- Parts a robot arm's aluminium foot from the metal carrier below, so that welding current can't return through the arm's earth wire.
- Datum: the foot's axis. The foot is 172 mm across, with a recess of 129 mm in its underside. The carrier has a 90 mm hole in the middle.
- At 0 degrees a connector box, 92 mm wide, runs out from the foot to 152 mm from the axis, with its underside level with the foot's. Two of the carrier's arms reach under its edges, up to 93 mm from the axis.
- Three magnets on the carrier, at 60, 180 and 300 degrees, begin 91 mm from the axis and rise 5 mm above the carrier's top.
- Four M8 screws on a 152 mm circle at 45 degrees clamp the joint with 12 kN each. Their insulating bushes, 10.8 mm across, rise 1.3 mm above the carrier.
- Two ceramic dowels of 6 mm, on a 148 mm circle at 90 and 270 degrees, locate the foot.
- At most 3 mm of height; the arm must not settle or rock.
- Spatter, dust and warm steel nearby.
- 200 a year.

The plate has to insulate and stay stiff under a permanent clamp load. Rubber or a soft plastic would creep and loosen the screws, so I take phenolic laminate, 2 mm thick. The foot bears on the ring between 129 and 172 mm, about 9,700 mm² after the holes. 48 kN on it is 5 MPa, which is light for this material.

At 200 a year it is drilled and cut out of sheet on the mill, with no tool to pay for. The outside is 178 mm and the opening follows the carrier at 90 mm. The corners of the tongue under the connector box have a radius of 3 mm, for a 6 mm cutter.

The screw holes are 11 mm, so the bushes reach into the plate and leave no bare metal path beside the screws. The dowel holes are 6.3 mm: the dowels locate foot and carrier, and the plate only has to let them pass.

A rim flush with the foot would end up to 7 mm short of the carrier's edge under the connector box, and spatter would have only 2 mm to bridge. Cleaning alone is too little for that beside an arc. So the outside is 178 mm, which stands 3 mm out past the foot and stays 2 mm clear of the magnets. Under the box a tongue 98 mm wide, 3 mm more than the box on each side, reaches 90 mm from the axis. The carrier's arms come to 93 mm at the box's edges, 46 mm to the side; that is only 81 mm out along the box, so the tongue covers them.

From the foot to the carrier, spatter now has to cross 3 mm of rim and 2 mm of edge, 5 mm in all, and it is 5 mm from the foot to the magnets too. A single bead doesn't span that, but a crust could, so the rim must still be kept clean.

The part in FreeCAD (millimetres):

```python
"""Insulating plate."""

import math
import FreeCAD as App
import Part
from FreeCAD import Vector


def ring_of(pcd, count, start=0):
    """Places on a bolt circle."""
    turns = [math.radians(start + 360 * k / count) for k in range(count)]
    return [(pcd / 2 * math.cos(t), pcd / 2 * math.sin(t)) for t in turns]


def rods(d, z0, z1, at=((0, 0),)):
    """Cylinders along z."""
    return [Part.makeCylinder(d / 2, abs(z1 - z0), Vector(x, y, min(z0, z1))) for x, y in at]


def bore(shape, d, z0, z1, at=((0, 0),)):
    return shape.cut(rods(d, z0, z1, at))


FOOT_D, BOX_W = 172, 92  # the foot and its connector box
RIM = 3  # the plate stands out past both, so that a bead of spatter can't bridge it
TONGUE_END, TONGUE_R = 90, 3  # under the box: its end from the axis, and its corners
FOOT_PCD = 152
FOOT_SCREWS, FOOT_DOWELS = ring_of(FOOT_PCD, 4, 45), ring_of(148, 2, 90)
ISOLATOR_T = 2  # plate, bushes and ceramic dowels under the foot keep welding current out of the arm's earth wire
BUSH_HOLE = 11
CARRIER_HOLE, DOWEL_CLEAR = 90, 6.3  # a hole for lightness; the dowels pass the plate freely

plate = Part.makeCylinder(FOOT_D / 2 + RIM, ISOLATOR_T)
tongue = Part.makeBox(TONGUE_END, BOX_W + 2 * RIM, ISOLATOR_T, Vector(0, -BOX_W / 2 - RIM, 0))
plate = plate.fuse(tongue).removeSplitter()
plate = plate.makeFillet(TONGUE_R, [e for e in plate.Edges if e.BoundBox.ZLength > ISOLATOR_T / 2])
plate = bore(plate, CARRIER_HOLE, 0, ISOLATOR_T)
plate = bore(plate, BUSH_HOLE, 0, ISOLATOR_T, FOOT_SCREWS)
plate = bore(plate, DOWEL_CLEAR, 0, ISOLATOR_T, FOOT_DOWELS)

result = plate
Part.show(result)
```
